- Carries a robot gripper's palm on its coupling and houses the motor. Datum: the coupling's seat, z = 0, with z toward the fingers, which swing in the x-z plane.
- Coupling: 79 mm plate; 73.96 mm pilot, 2 high; M4 threads on a 66 mm circle at 60°, 120°, 240° and 300°; a 3 mm dowel at 150° on that circle, 4 proud of the pilot.
- Motor, sealed: 58 mm across, 34 long, with 9 mm free behind it for its lead. Four M3 screws at x ±20, y ±7 run through it into the palm.
- Palm: flat foot, 44 mm thick across y. It holds 6.5 mm of a 28 × 12 mm screw bearing; the rest lies in this part.
- Service socket: M10 × 0.75, 14 mm head, at 0°, z = 11.5.
- Load: 5 kg, up to 180 mm from the datum.
- The gripper must come off the coupling in one piece.
- 90 mm diameter at most; 1,500 a year.

The motor sets the form: a cup with a 59 mm bore, closed toward the palm by an 8 mm end plate. The whole is 53.5 mm long. I turn it from 6061-T6 in two chuckings and anodise it black.

The end plate has a 28 mm seat, 5.5 deep, for its share of the bearing. A 2.5 mm thick lip behind it shuts the bearing in against the palm. The M3 screws clamp motor, end plate and palm together.

To take the gripper off whole, the M4 screws must be reached past the palm. So their 9 mm channels run in from the palm's end down to z = 21.5. At 60° from the fingers' plane they start 24 mm off centre, clear of the palm's 22. They break into the bore by 1 mm and open through the waist, which narrows to 71 mm. That is acceptable because the motor is sealed.

The payload's 49 N × 180 mm = 8.8 N·m is light work for four M4. A 74 mm recess centres the neck, and a hole for the dowel sets its angle.

CAD program (build123d, mm):

```python
"""Gripper neck. Here the coupling's seat lies at z = 107.5: take 107.5 off for the brief's z.
Of the arm joints' sizes only SMALL.radius, 39.5, shapes this part."""

import math
from functools import cache
from types import SimpleNamespace
from build123d import *

WRIST_DROP = 102  # J4 to J6
ARM_Y = 130  # upper arm beside J1, toward the shoulder's cap
JOINT_SIZES = dict(
    name=("Large", "Small"),
    barrel_d=(115, 79),
    port_d=(114, 78),
    blend=(14, 10),  # fillet between port and barrel
    mouth_z=(-60, -45),  # the barrel's end at the seam ring
    band_z=(-70, -53.5),  # the flange's white band begins
    flange_z=(-72, -57.5),  # the face that the next link seats on
    rim_z=(39.5, 27.5),  # where the cap's slanted rim crosses the axis
    rim_angle=(22, 21),
    cap_z=(76.5, 62.5),
    cap_tilt=(5, 0),
    crown=((37, 42.5, 51, 10), (27, 30, 35, 4.5)),  # radii of the dish's floor, its lip and the flat; drop of the rounded edge
    dish=(1.5, 1),
    post_r=(51, 32.5),  # the cap's screws
    post_angles=((45, 135, 225, 315), (60, 180, 300)),
    spigot_d=(102, 66),
    spigot_bore=(90, 56),
    play=(0.1, 0.08),  # off the spigots
    skirt_d=(109, 73),
    screw_m=(4, 3),  # skirt, reducer and output screws
    skirt_screws=(10, 6),
    skirt_screw_z=(7.4, 8.6),  # from the seating face, under the seam ring; the heads go in past the barrel's mouth
    skirt_screw_l=(10, 8),
    dowel_d=(3, 2),
    disc=(6, 4),  # the output flange's floor
    reducer=(25, 14),  # frame size of the hat-type strain wave unit
    reducer_d=(110, 70),
    reducer_l=(40, 28.5),
    reducer_r=(51, 32),
    reducer_screws=(12, 8),
    reducer_start=(0, 22.5),  # keeps the screws clear of the ribs
    reducer_screw_l=(40, 30),
    hat_t=(3.6, 2.4),  # the flexspline's flange
    race_d=(86, 51),  # between the crossed roller rings
    race_z=(14.5, 9.5),  # outer ring above the output face
    spline_d=(85, 50),  # circular spline
    spline_t=(11, 7),
    teeth_d=(63.5, 35.6),
    cam_press=(0.04, 0.03),  # the shaft in the wave generator
    output_r=(38.5, 22),
    output_screws=(12, 8),
    output_screw_l=(25, 16),
    output_ring=((66, 1.5), (36.5, 1)),  # O-ring in the flange, between the reducer's grease and the output screws: bore, cord
    plate_t=(6, 5),  # adapter plate
    oring_d=(90, 54),
    web_t=(10, 8),  # the housing's wall that takes the reducer's screws
    bearing=(("6805", 25, 37, 7), ("6803", 17, 26, 5)),
    nose_seal=((22, 28, 4), (15, 21, 3)),  # in the flange, on the shaft's nose: bore, outside, width
    tube_bearing=(("6704", 20, 27, 4), ("6702", 15, 21, 4)),  # at the output encoder
    wave_t=(0.7, 0.35),  # strip of the wave washer
    hub_d=(44, 31),  # round the bearings
    stator_d=(85, 50),
    stator_bore=(63, 35),
    stator_z=(-1, -2.5),
    stack=(13, 8),
    coil=(5.5, 4),  # end windings
    stator_rim=(2.2, 1.6),
    rotor_bore=(51, 26),
    sleeve_d=(93, 57),  # round the stator
    seat_z=(20.5, 12),  # the brake carrier's seat
    carrier_t=(5, 4.5),
    pilot=(2, 1.5),
    shaft_bore=(20, 13),
    flats=(22.5, 15),  # across the flats that drive brake and encoder
    tube_d=(18.5, 12),
    tube_bore=(16, 9.5),
    tube_flat_angle=(170, 210),  # the flat for the encoder hub's set screw
    brake_d=(75, 48),
    brake_l=(14, 13),
    brake_r=(33.5, 20.5),
    brake_m=(3, 2.5),
    brake_screw_l=(20, 18),
    code_d=(44, 29),  # encoder rings
    standoff_r=(44, 28.5),
    lower_standoff=(20, 19),
    board_d=(104, 68),
    board_turn=(90, 118),  # the drive board's own x, along which its bridge lies
    notch_d=(28, 20),  # in the board's edge, for the harness from the port
    pair_angle=(5, 171),  # the power pair's side of the cable tube, under the board
    tube_ways=((275, 95), (236, 296)),  # the ways in which the power and the signal plug lie from the tube, degrees
    port_ways=((155, 205), (143, 198)),  # and from the notch
    brake_lead=(243, 160),  # where the brake's lead rises round the board's edge, degrees
    window=((28, 30), (20, 22)),  # cable way from the port: width, height
    cable_d=((4, 3.5), (3, 3)),  # power pair; bus and stop lines
    cable_apart=(2.2, 1.7),  # each from the harness's middle
    motor_lead=(2, 1.4),  # thickness of the flat lead: three phases, in the small joint with the thermistor's pair
)
LARGE, SMALL = (SimpleNamespace(**{size: pair[k] for size, pair in JOINT_SIZES.items()}) for k in (0, 1))
WALL = 3.5  # cast walls
PLAY = 0.04  # the dowel's hole is wider by this
FLAT_PLAY = 0.15  # off the shaft's milled flats, on which the brake's disc floats and the encoder ring slides
SKIRT_L = 12
DOWEL_IN = 4
RECESS = 2  # height of the coupling's pilot
LIP = 1.5  # shoulders behind bearings
WAVE_H = 1.4
SHAFT_GAP, NOSE_GAP = 1, 0.5  # between the flange and the wave generator; before and behind the nose seal
CODE_GAP = 0.6
HUB_GRIP = 4.8
ARM_T = 2.5
POST_L = 40
UPPER_STANDOFF = 9
PCB = 1.6
LEAD_D = 1.5
for j in (LARGE, SMALL):  # the stack of a joint, from the output up
    j.radius = j.barrel_d / 2
    j.floor_z = j.flange_z + SKIRT_L
    j.skirt_angles = [360 * (k + 0.5) / j.skirt_screws for k in range(j.skirt_screws)]
    j.dowel_r = (j.spigot_d + j.spigot_bore) / 4
    j.output_z = j.floor_z + j.disc
    j.plate_z = j.output_z + j.reducer_l
    j.web_z = j.plate_z + j.plate_t
    j.gap_z = j.web_z + j.web_t
    j.mouth_d = j.skirt_d + 1
    j.shoulder_d = j.stator_d - 2 * j.stator_rim + 2
    j.carrier_z = j.seat_z + j.carrier_t
    j.shaft_d, j.bearing_d, j.bearing_w = j.bearing[1:]
    j.front_bearing_z = j.web_z - j.bearing_w
    j.rear_bearing_z = j.carrier_z - LIP - WAVE_H - j.bearing_w
    j.seal_z = j.front_bearing_z - LIP  # the seal's air side
    j.recess = j.nose_seal[2] - SHAFT_GAP + NOSE_GAP  # the nose seal's seat in the flange
    j.brake_seat, j.code_seat = j.shaft_d - 0.2, j.shaft_d - 1.5
    j.shaft_flats = j.flats - FLAT_PLAY
    j.reader_z = j.carrier_z + j.lower_standoff
    j.bridge_z = j.reader_z + PCB
    j.hub_z = j.bridge_z + CODE_GAP
    j.tube_end = j.hub_z + HUB_GRIP
    j.board_z = j.bridge_z + ARM_T + UPPER_STANDOFF
    j.board_top = j.board_z + PCB
    j.post_z = j.carrier_z + POST_L
    j.channel_r = (j.sleeve_d / 2 + j.radius - WALL) / 2  # the cables' way past the stator
    j.lead_r = j.board_d / 2 + LEAD_D
    j.notch_r = j.lead_r + 1
    j.rim = Location((0, 0, j.rim_z), (0, -j.rim_angle, 0))
LARGE.port_x = ARM_Y + LARGE.flange_z
SMALL.port_x = WRIST_DROP + SMALL.flange_z
COUPLING_Z = 107.5
COUPLING_PILOT = 74
WAIST_Z, WAIST_D, FLARE_Z, PALM_Z, FLARE_D = 131, 73, 153, 161, 79
CHANNEL_R, CHANNEL_D, CHANNEL_Z, CHANNEL_ANGLES = 33, 9, 129, (60, 120, 240, 300)
NECK_BORE = 59
NECK_PIN_D, NECK_PIN_ANGLE = 3, 150  # the dowel that clocks the neck on the coupling
FITTING_Z, FITTING_R, FITTING_D = 119, 38, 14
PALM_SCREWS = [(x, y) for x in (-20, 20) for y in (-7, 7)]
SCREW_BEARING = ("3001", 12, 28, 12)
SCREW_BEARING_Y = -5.5
METRIC = {2.5: (0.45, 2.9, 4.5), 3: (0.5, 3.4, 5.5), 4: (0.7, 4.5, 7), 6: (1, 6.6, 10), 8: (1.25, 9, 13)}
UP, DOWN = (Align.CENTER, Align.CENTER, Align.MIN), (Align.CENTER, Align.CENTER, Align.MAX)


def chamfered(points):
    """A closed profile as plain corners; a third number on a corner is its chamfer."""
    out = []
    for k, p in enumerate(points):
        if len(p) == 2:
            out.append(tuple(p))
            continue
        for q in (points[k - 1], points[(k + 1) % len(points)]):
            f = p[2] / math.dist(p[:2], q[:2])
            out.append((p[0] + f * (q[0] - p[0]), p[1] + f * (q[1] - p[1])))
    return out


def half_section(points):
    """Half of a round piece, as (radius, z) corners."""
    with BuildSketch(Plane.XZ) as half:
        Polygon(*chamfered(points), align=None)
    return half.sketch


def around(r, angles, z=0):
    """Places on a circle, with z up and x outward."""
    return [Rot(0, 0, a) * Pos(r, 0, z) for a in angles]


def radial(r, angles, z):
    """Places on a cylinder, with z outward."""
    return [p * Rot(0, 90, 0) for p in around(r, angles, z)]


FLIP = Rot(180, 0, 0)


@cache
def blind_hole(d, depth):
    """A drilled hole with its point, running down from the origin."""
    with BuildPart() as hole:
        revolve(half_section([(0, 0), (d / 2, 0), (d / 2, -depth), (0, -depth - 0.3 * d)]), Axis.Z)
    return hole.part


NECK_FITTING = (0, FITTING_Z, FITTING_R, FITTING_D + 1, 10, 0.75, 15)
RUN_OUT = 2.5  # drilled beyond the thread


def side_hole(angle, z, r, spot, m, pitch, depth):
    """The spot face and thread for a fitting in a round wall."""
    with BuildPart() as hole:
        with Locations(*radial(r, [angle], z)):
            Cylinder(spot / 2, 15, align=UP)
            Cylinder(m / 2, depth, align=DOWN)
            Cylinder((m - pitch) / 2, depth + RUN_OUT, align=DOWN)
    return hole.part


NECK_PIN = around(CHANNEL_R, [NECK_PIN_ANGLE], COUPLING_Z + RECESS)[0]


def neck_profile():
    """The screw's bearing is shut in between its shoulder and the palm's."""
    r, bearing, step, shoulder = SMALL.radius, SCREW_BEARING[2] / 2, COUPLING_Z + RECESS + 0.2, PALM_Z + SCREW_BEARING_Y
    return [(bearing - LIP, FLARE_Z), (NECK_BORE / 2, FLARE_Z), (NECK_BORE / 2, step), (COUPLING_PILOT / 2, step), (COUPLING_PILOT / 2, COUPLING_Z, 0.3), (r, COUPLING_Z, 0.3), (r, WAIST_Z),
            (WAIST_D / 2, WAIST_Z + 3.5), (WAIST_D / 2 - 1, FLARE_Z - 5), (FLARE_D / 2, FLARE_Z), (FLARE_D / 2, PALM_Z, 1), (bearing, PALM_Z, 0.3), (bearing, shoulder), (bearing - LIP, shoulder)]


with BuildPart() as neck:
    revolve(half_section(neck_profile()), Axis.Z)
    with Locations(*around(CHANNEL_R, CHANNEL_ANGLES, PALM_Z)):
        CounterBoreHole(METRIC[4][1] / 2, CHANNEL_D / 2, PALM_Z - CHANNEL_Z)
    with Locations(*[(x, y, PALM_Z) for x, y in PALM_SCREWS]):
        Hole(METRIC[3][1] / 2, PALM_Z - FLARE_Z)
    with Locations(NECK_PIN * FLIP):
        add(blind_hole(NECK_PIN_D + PLAY, DOWEL_IN + 1), mode=Mode.SUBTRACT)
    add(side_hole(*NECK_FITTING), mode=Mode.SUBTRACT)

result = neck.part
```
